This is the frame of a robot's gripper: one gripping rod is fixed below it, the other slides along it. Take the tool axis as y = z = 0, with y along the stroke.

- Top: an adapter with a 25 mm spigot and M6 threads at y = ±18, z = ±26. A hose arm, 7.94 mm thick, is clamped between it and the frame; the spigot stands 5 mm out of the arm.
- Below the adapter: a size 15 rail, 104 mm long, centred at y = −95, with M4 screws 60 mm apart.
- On the rail's carriage: the slider that bears the moving rod, 63 mm long and 40 mm wide. Its stroke is 40 mm: its rear edge, which trips the switch, goes from y = −146 with the rods open to −106 with them closed.
- An air cylinder, 35.5 mm square and 77 mm long, ends at y = 40, with its axis 38 mm below the rail's seat. It has four M5 threads on a 22 mm square there and two air ports on the −z side.
- An M8 switch at y = −107, adjustable by 5 mm either way, looks in from −z.
- Below: a plate with four M4 screws at y = −32 and 28, z = ±36.
- Grip: 70 N, 550 mm below the rail's seat.
- 400 a year; payload is scarce.

Rail, cylinder and fixed rod must stay square to each other under a long lever, so I make one open box, milled from a 6061-T6 block. It is 201 × 80 × 65 mm outside, with one deep pocket from below.

The cylinder's underside lies 55.75 mm below the rail's seat. A 57 mm pocket clears it by just over 1 mm when the plate goes on. The pocket is 64 mm wide, because the M6 heads have to sit beside the cylinder. That leaves 8 mm side walls, with the plate's M4 threads in their middle. The wall past the rail's end carries nothing, so it is 5 mm.

The grip acts 0.51 m below the cylinder's pull and makes 70 N × 0.51 m = 36 N m on the rail, or about 600 N on each of its two M4 screws. The 8 mm roof gives them full thread. The switch sits in a 20 mm long slot for setting, and two 11 mm holes let the air fittings through.

CAD program (build123d, mm):

```python
"""Gripper body. x points down the tool axis from the adapter's upper face: the box's top is at x = 27.94, the rail's seat at x = 35.94."""

import math
from collections import namedtuple
from build123d import *

X, Y, Z = Vector(1, 0, 0), Vector(0, 1, 0), Vector(0, 0, 1)
END_MILL, FACE_MILL = 15.875, 63  # they set the corners of pockets and flats
PITCH = {3: 0.5, 4: 0.7, 5: 0.8, 6: 1, 8: 1.25, 10: 1.5, 12: 1.75, 16: 2}
CLEAR = {3: 3.4, 4: 4.5, 5: 5.5, 6: 6.6, 8: 9, 10: 11, 16: 18}


def seat(way, spot=(0, 0, 0), turn=0):
    """The place at spot whose z points along way."""
    return Location(Plane(origin=spot, x_dir=Y if abs(way.X) > 0.9 else X, z_dir=way)) * Rot(0, 0, turn)


def moved(spots, by):
    return [Vector(spot) + by for spot in spots]


def rounded(plane, points):
    """A closed sketch through points; a third number rounds that corner."""
    with BuildSketch() as outline:
        with BuildLine():
            Polyline(*[point[:2] for point in points], close=True)
        make_face()
        for u, v, radius in (point for point in points if len(point) == 3):
            fillet(outline.vertices().sort_by_distance((u, v, 0))[0], radius)
    return plane * outline.face()


def spun(points, way=Z, centre=(0, 0, 0)):
    """A body of revolution about way, from (radius, height) points as for rounded()."""
    with BuildPart() as body:
        revolve(rounded(Plane.XZ, points), axis=Axis.Z)
    return body.part.moved(seat(way, centre))


def oblong(plane, u0, u1, v0, v1, radius):
    return rounded(plane, [(u0, v0, radius), (u1, v0, radius), (u1, v1, radius), (u0, v1, radius)])


Cut = namedtuple("Cut", "kind way spots d depth above cored lead size", defaults=(0, 0, 0, None))


def flat(way, centre, width, height, above, cutter=FACE_MILL):
    """A milled flat, pocket or window with its floor at centre."""
    return Cut("flat", way, [Vector(centre)], cutter, 0, above, size=(width, height))


def bored(way, spot, d, depth, cored=0, lead=0.5):
    """An H7 seat with its lead-in; without depth, only the lead-in of a seat that is bored from the other side."""
    return Cut("bore", way, [Vector(spot)], d, depth or 2 * lead, 0, cored, lead, size=depth)


def drilled(way, spots, d, depth):
    return Cut("drill", way, [Vector(s) for s in spots], d, depth)


def tapped(way, spots, d, depth, pitch=None):
    return Cut("tap", way, [Vector(s) for s in spots], d, depth, size=pitch or PITCH[d])


def tap_drill(cut):
    """Diameter and depth of the hole under a thread."""
    return math.ceil(round(cut.d - cut.size, 2) * 10) / 10, cut.depth + 2.5 * cut.size


def machine(cuts):
    """Cuts these features into the part that is being built."""
    for cut in cuts:
        r = cut.d / 2
        if cut.kind == "flat":
            w, h = cut.size
            extrude(oblong(Plane(seat(cut.way, cut.spots[0])), -w / 2, w / 2, -h / 2, h / 2, r), amount=cut.above, dir=cut.way, mode=Mode.SUBTRACT)
            continue
        top = cut.above or (0.5 if cut.kind in ("drill", "tap", "ream") else 0)
        mouth = [(r + cut.lead, 0), (r, -cut.lead)] if cut.lead else [(r, top)]
        floor = [(r, -cut.depth), (0, -cut.depth)]
        if cut.kind == "tap":
            core, deep = tap_drill(cut)
            floor = [(r, -cut.depth), (core / 2, -cut.depth), (core / 2, -deep), (0, -deep)]
        island = cut.size / 2 if cut.kind == "recess" and cut.size else 0
        hole = spun([(island, top), *mouth, *floor[:-1], (island, floor[-1][1])])
        with Locations(*[seat(cut.way, spot) for spot in cut.spots]):
            add(hole, mode=Mode.SUBTRACT)


ADAPTER_T, ARM_T = 20, 7.94
ISO_RECESS = 25
GRIPPER_TOP = ADAPTER_T + ARM_T
GRIPPER_HOLES = [(y, z, 0) for y in (-18, 18) for z in (-26, 26)]
GRIPPER_H, GRIPPER_LEFT, GRIPPER_RIGHT, GRIPPER_HALF, GRIPPER_WALL = 65, 48, -153, 40, 8
ROOF, GRIPPER_LOW = GRIPPER_TOP + GRIPPER_WALL, GRIPPER_TOP + GRIPPER_H
STROKE = 40
RAIL_Y = -95
RAIL_PITCH = 60
CYLINDER_AT, CYLINDER_L, CYLINDER_W, CYLINDER_PITCH = Vector(ROOF + 38, GRIPPER_LEFT - GRIPPER_WALL, 0), 37 + STROKE, 35.5, 22  # ISO 21287, bore 20
SLIDER_FACE = CYLINDER_AT.Y - CYLINDER_L - 6 - STROKE
SLIDER_L = 63
RAIL_SPOTS = [(ROOF, RAIL_Y + side * RAIL_PITCH / 2, 0) for side in (-1, 1)]
CYLINDER_SPOTS = [CYLINDER_AT + Vector(x, GRIPPER_WALL, z) for x in (-CYLINDER_PITCH / 2, CYLINDER_PITCH / 2) for z in (-CYLINDER_PITCH / 2, CYLINDER_PITCH / 2)]
PORT_SPOTS = [CYLINDER_AT - Vector(0, y, CYLINDER_W / 2) for y in (6, CYLINDER_L - 6)]
SENSOR_TRIP, SENSOR_SLOT = 1, 20  # the slider's rear edge leaves the switch so far before the rods have closed on nothing; it is set in a slot
SENSOR_AT = Vector(CYLINDER_AT.X, SLIDER_FACE - SLIDER_L + STROKE - SENSOR_TRIP, -GRIPPER_HALF)
FINGER_PLATE_SPOTS = [(GRIPPER_LOW, y, z) for y in (-32, 28) for z in (-36, 36)]
GRIPPER_OUTLINE = [(GRIPPER_LEFT, GRIPPER_HALF, 4), (GRIPPER_RIGHT, GRIPPER_HALF, 4), (GRIPPER_RIGHT, -GRIPPER_HALF, 4), (GRIPPER_LEFT, -GRIPPER_HALF, 4)]
GRIPPER_CUTS = [
    flat(X, (ROOF, (GRIPPER_LEFT + GRIPPER_RIGHT - 3) / 2, 0), GRIPPER_LEFT - GRIPPER_RIGHT - 13, 2 * (GRIPPER_HALF - GRIPPER_WALL), GRIPPER_H - GRIPPER_WALL, END_MILL),
    tapped(X, FINGER_PLATE_SPOTS, 4, 9),
    bored(-X, (GRIPPER_TOP, 0, 0), ISO_RECESS, GRIPPER_WALL + 1),
    drilled(-X, [(GRIPPER_TOP, y, z) for y, z, _ in GRIPPER_HOLES], CLEAR[6], GRIPPER_WALL + 1),
    tapped(-X, moved(RAIL_SPOTS, -X * GRIPPER_WALL), 4, GRIPPER_WALL + 2),
    drilled(Y, CYLINDER_SPOTS, CLEAR[5], GRIPPER_WALL + 1),
    drilled(-Z, moved(PORT_SPOTS, Z * (CYLINDER_W / 2 - GRIPPER_HALF)), 11, GRIPPER_WALL + 9),
    flat(-Z, SENSOR_AT + (GRIPPER_WALL + 1) * Z, 8.4, SENSOR_SLOT, GRIPPER_WALL + 1, 6.35),
]

with BuildPart() as body:
    extrude(rounded(Plane.YZ.offset(GRIPPER_TOP), GRIPPER_OUTLINE), amount=GRIPPER_H, dir=X)
    machine(GRIPPER_CUTS)

result = body.part
```
